When a circuit breaker is cranked out of its cradle, the racking screw pulls forward on the steel plate it turns in. This part lies between the two. The plate's rear face is the datum. A bush of 14 mm outside diameter projects 1.0 mm from it, round the screw. A steel washer, 20 mm across, is clamped to the screw with its face 2.6 mm from the plate and turns with it. The pull reaches 1.6 kN, and about double if someone forces the crank against its end stop. One racking takes some 26 slow turns, perhaps a few times a year, with only the grease of assembly. 4,000 are needed yearly.

Steel turning on a plated steel wall under 1.6 kN would gall, so a bronze ring goes between. Tin bronze runs against steel with little grease.

The ring is 2.5 mm thick. That leaves 0.1 mm of end play in the 2.6 mm gap and keeps the bush's end 1.5 mm below the running face, so the bush never takes the thrust. The 14.5 mm bore clears the bush.

The steel washer bears on the ring between 14.5 and 20 mm, an area of 149 mm². The pressure is 1,600 / 149 = 11 MPa, and about 21 MPa with a forced crank, both low for this bronze at such slow turning. The outside is 25 mm, which, less the 0.4 mm chamfers on its edges, spreads the load over 295 mm² of the plate.

It is turned and parted off from bar, with no further work than deburring.

CAD program (FreeCAD, mm):

```python
"""Thrust washer. z runs rearward along the screw; the plate's rear face, the datum, lies at z = 117."""

import FreeCAD as App
import Part
from FreeCAD import Vector

PLATE_Y = 112
PLATE_T = 5
POLE_FRONT = PLATE_Y + PLATE_T
TAIL_Y = (POLE_FRONT + 2.6, POLE_FRONT + 18)  # the screw's M10 end


def turned(start, *steps, bore=0, lead=0.4):
    """A round piece along z from start; each step is a diameter and the z at which it ends."""
    points, z = [], start
    for d, end in steps:
        points += [(d / 2, z), (d / 2, end)]
        z = end
    (first, _), (last, _) = points[0], points[-1]
    if lead:
        points = [(first - lead, start), (first, start + lead), *points[1:-1], (last, z - lead), (last - lead, z)]
    points = [(bore / 2, start), *points, (bore / 2, z), (bore / 2, start)]
    profile = Part.Face(Part.makePolygon([Vector(x, 0, height) for x, height in points]))
    return profile.revolve(Vector(0, 0, 0), Vector(0, 0, 1), 360)


result = turned(POLE_FRONT, (25, TAIL_Y[0] - 0.1), bore=14.5)
Part.show(result)
```
